Cast into the resin housing of a 12 kV fuse, this terminal joins three things: the fuse, a plug-in contact arm and a surge arrester. From the fuse's rear end face, on its axis: the fuse cap is Ø25 × 24 mm and slides in from the front; the arm screws in from behind with a thread M30 × 1.5, 10 mm long, and a Ø24 mm spigot that touches the fuse, its shoulder 22 mm behind the datum; the arrester's top lies 69 mm below and 76 mm in front, with an M10 stud standing 15 mm up. A spring holds fuse and arm together with 24 N, the fuse passes 0.5 A and the arrester surges of 5 kA; metal must stay within 24 mm of the fuse axis, or within 14 mm either side of the middle plane below it, and 1,800 are needed a year.

A barrel and an offset foot in one conducting piece would waste most of a milled block, so it is investment cast in brass and machined only where things fit. The barrel is Ø40 × 40 mm. Its 25.2 mm bore guides the fuse cap over 18 mm; the spring makes the contact, end to end, with the arm. Behind it is the M30 × 1.5 thread.

A leg drops from the barrel to an arm 20 mm wide and 16 mm high, which runs forward below the fuse to a foot of 20 × 20 mm on the arrester. The arm's 317 mm² is ample for a 5 kA surge. The foot is tapped M10, 24 mm deep, so the 15 mm stud can't bottom.

Inside corners are rounded for the casting, all but the blunt one round the gate pad. The resin that shrinks round the part would crack from sharp outside edges, though, so the long edges of the leg, arm and foot, the barrel's front rim and the gate pad's rim are rounded to 2 mm. The barrel's rear face and the foot's underside lie bare of resin, and their edges stay sharp. A flat pad Ø22 mm on the barrel's side takes the gate.

The model, in build123d:

```python
"""Line terminal. Its arm runs forward in the resin, and stands on the arrester.

The origin is the middle of the barrel, on the fuse's axis and 2 mm behind the fuse's rear end face; y runs to the rear and z up.
"""

from math import radians, sin, tan
from build123d import *

THICK = 3  # sheet that carries insulators and trucks
VT_ROW = 415
VT_Z = 52
DECK = 26
FOOT_T = 15
CAST_R = 1  # inside corners of the investment castings
RESIN_R = 2  # outside edges, from which the shrinking resin would crack
VT_BASE_Z = VT_Z + DECK + FOOT_T + THICK
VT_Y = 150
VT_H = 250
LINK_Z = VT_BASE_Z + VT_H
LINK_DY = 72
FUSE_D = 25
FUSE_L = 195
CAP_THREAD = 30
CAP_THREAD_L = 10
LOAD_Y = VT_Y + LINK_DY
LINE_Y = LOAD_Y + FUSE_L + 4
ARRESTER_Y = LINE_Y - 78
PX = (1, 0, 0)
PY = (0, 1, 0)
NY = (0, -1, 0)
PZ = (0, 0, 1)
ORIGIN = (0, 0, 0)
CUT = Mode.SUBTRACT
UP = (Align.CENTER, Align.CENTER, Align.MIN)


def aim(at, way=PZ, x=None):
    """The place at a point whose z axis points the given way."""
    return Plane(at, x_dir=x or (PY if way[0] else PX), z_dir=way).location


def outline(*corners):
    """A face from corners (u, v) or (u, v, radius)."""
    edges, ends = [], []
    for before, corner, after in zip(corners[-1:] + corners[:-1], corners, corners[1:] + corners[:1]):
        point = Vector(*corner[:2])
        if len(corner) == 2:
            ends.append((point, None, point))
            continue
        a, b = ((Vector(*other[:2]) - point).normalized() for other in (before, after))
        half = radians(a.get_angle(b)) / 2
        crown = point + (a + b).normalized() * (corner[2] / sin(half) - corner[2])
        ends.append((point + a * (corner[2] / tan(half)), crown, point + b * (corner[2] / tan(half))))
    for (start, crown, end), following in zip(ends, ends[1:] + ends[:1]):
        if crown is not None:
            edges.append(Edge.make_three_point_arc(start, crown, end))
        if (following[0] - end).length > 1e-6:
            edges.append(Edge.make_line(end, following[0]))
    return Face(Wire(edges))


def prism(axis, start, end, *faces, mode=Mode.ADD):
    """Extrudes sketches along an axis. They are drawn in (y, z) for X, (x, z) for Y and (x, y) for Z."""
    plane, way = {"X": (Plane.YZ, PX), "Y": (Plane.XZ, PY), "Z": (Plane.XY, PZ)}[axis]
    place = Location(Vector(way) * min(start, end)) * plane.location
    extrude([face.moved(place) for face in faces], abs(end - start), dir=way, mode=mode)


def turn(*profile, at=Location(), mode=Mode.ADD):
    """Revolves corners (r, z) or (r, z, radius) about the z axis of a place."""
    revolve(outline(*profile).moved(at * Plane.XZ.location), Axis.Z.located(at), mode=mode)


def boss(d, length, way, *points, mode=Mode.ADD):
    with Locations(*[aim(point, way) for point in points]):
        Cylinder(d / 2, length, align=UP, mode=mode)


def bore(d, depth, way, *points):
    boss(d, depth, way, *points, mode=CUT)


def fuse_seat(foot):
    """The bores of a terminal: for the fuse's cap, for the cap or arm that shuts it in, and M10 in its foot."""
    bore(FUSE_D + 0.2, 40, PY, (0, -20, 0))
    bore(CAP_THREAD, CAP_THREAD_L + 4, NY, (0, 20, 0))
    bore(10, 24, PZ, foot)


bored = True

y, drop = ARRESTER_Y - LINE_Y, VT_ROW - LINK_Z
with BuildPart() as terminal:
    prism("X", -10, 10, outline((10, 0), (-10, 0), (-10, 30 - drop, 5), (y - 10, 30 - drop, 5), (y - 10, -drop), (y + 10, -drop), (y + 10, 14 - drop, 5), (10, 14 - drop, 15)))
    fillet([edge for edge in terminal.faces().filter_by(Axis.X).edges() if 1 - drop < edge.center().Z < -1], RESIN_R)  # all but the foot's underside
    turn((0, -20), (20, -20, RESIN_R), (20, 20), (0, 20), at=aim(ORIGIN, PY))  # barrel
    fillet(terminal.edges(Select.NEW), CAST_R)
    turn((0, 0), (11, 0), (11, 20.5, RESIN_R), (0, 20.5), at=aim(ORIGIN, PX))  # pad for the gate
    if bored:
        fuse_seat((0, y, -drop))

result = terminal.part
```
